Water for a washing drone comes up a hose and has to turn a corner on board. Design the elbow.

Datum: where the two port axes cross, at a right angle. Each port takes a G 1/4 stud 12 mm long, sealed by a copper washer 18 mm across on a flat face 22 mm from the datum. One port takes the ground hose's coupling, which ends 65.5 mm from the datum and carries 60 N of hose. The other takes a short hose to the lance.

Opposite the short hose, 20 mm from the datum, the elbow rests on a bracket plate. Two M4 screws come through it, 3 mm from the datum on the side away from the coupling and 15 mm toward it. They reach 7 mm into the elbow.

Pressure is 200 bar, rated 300, with a bore of at least 6 mm. Wet, sometimes with detergent. 100 a year.

Two ports and a flat mounting face make a block the natural elbow. It is milled from 316, which stands detergent and needs no plating inside.

The block is 20 mm wide, just enough for the 18 mm washers. That leaves 3.4 mm beside the G 1/4 threads. At 300 bar the wall there sees about 30 MPa × 13.2/(2 × 3.4) = 58 MPa on average. It is thick for its bore, so its inside sees more: about 30 MPa × (10² + 6.6²)/(10² − 6.6²) = 76 MPa. 316 yields at about 205 MPa.

Threads are 12 mm deep. The 12 mm studs enter 10.5 mm past their 1.5 mm washers, so the washers seat before the studs bottom. Bores of 6.5 and 7 mm run 3.5 mm past the crossing, so they meet fully. The ports' tapping drillings, 11.8 mm wide and 14.7 mm deep, end 2 mm apart at the inner corner. Threads 13 mm deep would leave a web of only 0.6 mm there, in the flow.

The M4 threads are blind, 8.5 mm deep. The nearer one ends 3.5 mm above the coupling's thread, so the screws never open the water side. The two corners away from the coupling are rounded 8 mm.

The part in FreeCAD (millimetres):

```python
"""Manifold. Elbow, G1/4 both ways: the ground hose's coupling toward -Y, the short hose toward -Z. The bracket plate lies at z = 20."""

import FreeCAD as App
import Part
from FreeCAD import Vector

Y = Vector(0, 1, 0)
Z = Vector(0, 0, 1)
G_QUARTER = 13.157  # G1/4 to ISO 228, as on pressure washer fittings
PITCH = {4: 0.7, G_QUARTER: 1.337}
WATER_BORE = 6.5
PORT_DEPTH = 12  # keeps 2 mm between the two tapping drillings at the inner corner
MANIFOLD_HALF = 10
MANIFOLD_BACK = 20
MANIFOLD_PORT = 22
MANIFOLD_SCREWS = (3, -15)


def drill(shape, holes):
    for at, along, d, depth, kind in holes:
        shape = shape.cut(Part.makeCylinder(d / 2, depth, at, along))
        if kind == "tap":
            core_d = round(d - PITCH[d], 1)
            core_depth = depth + 2 * PITCH[d]
            shape = shape.cut(Part.makeCylinder(core_d / 2, core_depth, at, along))
    return shape


MANIFOLD_HOLES = [
    (Vector(0, 0, -MANIFOLD_PORT), Z, G_QUARTER, PORT_DEPTH, "tap"),
    (Vector(0, 0, -MANIFOLD_PORT), Z, WATER_BORE, MANIFOLD_PORT + 3.5, "blind"),
    (Vector(0, -MANIFOLD_PORT, 0), Y, G_QUARTER, PORT_DEPTH, "tap"),
    (Vector(0, -MANIFOLD_PORT, 0), Y, WATER_BORE + 0.5, MANIFOLD_PORT + 3.5, "blind"),
    *[(Vector(0, y, MANIFOLD_BACK), -Z, 4, 8.5, "tap") for y in MANIFOLD_SCREWS],
]

height = MANIFOLD_PORT + MANIFOLD_BACK
part = Part.makeBox(2 * MANIFOLD_HALF, MANIFOLD_PORT + MANIFOLD_HALF, height,
                    Vector(-MANIFOLD_HALF, -MANIFOLD_PORT, -MANIFOLD_PORT))
for radius, y in ((8, MANIFOLD_HALF), (1, -MANIFOLD_PORT)):
    corners = [e for e in part.Edges
               if abs(e.Length - height) < 1e-6
               and abs(e.CenterOfMass.y - y) < 1e-6
               and abs(abs(e.CenterOfMass.x) - MANIFOLD_HALF) < 1e-6]
    part = part.makeFillet(radius, corners)

part = drill(part, MANIFOLD_HOLES)

result = part.removeSplitter()
Part.show(result)
```
